Two mirrored cranks squeeze one spring between them and carry a road wheel each. Design this crank; we use 200 a year.

Origin at its pivot, x towards its wheel, z up, wheel fully down. The pivot pin's shank is 16.96, with a 30 collar on one face and an M16 nut on the other. The wheel's axle sits at (43, -12), with a 12.96 shank, a 24 collar and an M12 nut. The spring strut's pin, 7.95, is at (43, 38), in a fork with a 13.2 slot whose root is 12 from the pin. From 13.5 on, towards the partner, the strut is 36 across, for its spring. A 12 mm pin in the hull, at radius 26 and -3 degrees, must stop the crank at both ends of a 25 degree upward swing.

The partner's pivot is at (-34, 0). The wheel's load reaches 1.2 kN, 74 outside the crank's middle. Sludge gets everywhere.

Everything this crank needs lies in one plane, so it is a flat plate: 12 mm S355, laser-cut, with the holes reamed for pin and axle. It leaves 1.2 mm of play in the strut's fork.

Both stops are the ends of one arc slot, 12.8 mm wide, round the hull's pin. No further part is needed. If the spring gave nothing, the pin would take 1.2 x 44 / 26 = 2.0 kN, or 14 MPa on the plate's edge.

The slot cuts through the arm between pivot and wheel, so the outline swells round it with a 17 mm radius. Bridges of about 8 and 11 mm remain above and below. The overhung wheel twists the arm with about 90 Nm, which the bridges, 32 mm apart, take as 2.8 kN each. That bends the thinner one to roughly 90 MPa, against a yield of 355.

The pivot's boss has a 16 mm radius and passes its partner with 2 mm to spare. The eye's 9 mm radius turns freely in the fork, and the hollow below it clears the spring's seat by 3 mm.

The part in build123d (millimetres):

```python
"""Crank. It is drawn lying flat: y here is the brief's z, and the middle of the plate's thickness is on z = 0."""

import math
from build123d import *

def polar(r, angle):
    return r * math.cos(math.radians(angle)), r * math.sin(math.radians(angle))


BELT_T = 8
CLEAT_H = 12
TREAD = BELT_T + CLEAT_H
WHEEL_D = 110
WHEEL_PITCH = 120
WHEEL_Z = TREAD + WHEEL_D / 2
PIVOT_OFFSET = 17
PIVOT_Z = 87
CRANK_T = 12
CRANK_SWING = 25
CRANK_HOLES = {12: 13, 16: 17}
ARM = (WHEEL_PITCH / 2 - PIVOT_OFFSET, WHEEL_Z - PIVOT_Z)
EYE = (43, 38)
EYE_PIN = (8, 24.4)
STOP_R = 26
STOP_ANGLE = -3
STOP_PIN = (12, 55)
STOP_PLAY = 0.8


def wrap(circles):
    """The arcs of a band laid anticlockwise round circles (x, y, r): x, y, r, and the bearing of its outward normal at each end. A negative r is a hollow."""
    normals = [math.degrees(math.atan2(b[1] - a[1], b[0] - a[0]) - math.acos((a[2] - b[2]) / math.dist(a[:2], b[:2]))) for a, b in zip(circles, circles[1:] + circles[:1])]
    return [(*c, start, start + (end - start) % 360 - 360 * (c[2] < 0)) for c, start, end in zip(circles, normals[-1:] + normals, normals)]


def band(circles, grow=0):
    """The face inside such a band."""
    arcs = [[Vector(x, y) + Vector(*polar(r + grow, a)) for a in (start, (start + end) / 2, end)] for x, y, r, start, end in wrap(circles)]
    with BuildSketch() as face:
        with BuildLine():
            for arc, following in zip(arcs, arcs[1:] + arcs[:1]):
                ThreePointArc(*arc)
                Line(arc[2], following[0])
        make_face()
    return face.sketch


swing = CRANK_SWING

slack = math.degrees(STOP_PLAY / 2 / STOP_R)
with BuildPart() as crank:
    with BuildSketch():
        add(band([(0, 0, 16), (*polar(STOP_R, STOP_ANGLE - CRANK_SWING), 17), (*ARM, 14), (*EYE, 9), (EYE[0] - 18, 21, -8)]))
        SlotArc(CenterArc((0, 0), STOP_R, STOP_ANGLE - slack, 2 * slack - swing), STOP_PIN[0] + STOP_PLAY, mode=Mode.SUBTRACT)
        for place, d in (((0, 0), CRANK_HOLES[16]), (ARM, CRANK_HOLES[12]), (EYE, EYE_PIN[0] + 0.2)):
            with Locations(place):
                Circle(d / 2, mode=Mode.SUBTRACT)
    extrude(amount=CRANK_T / 2, both=True)

result = crank.part
```
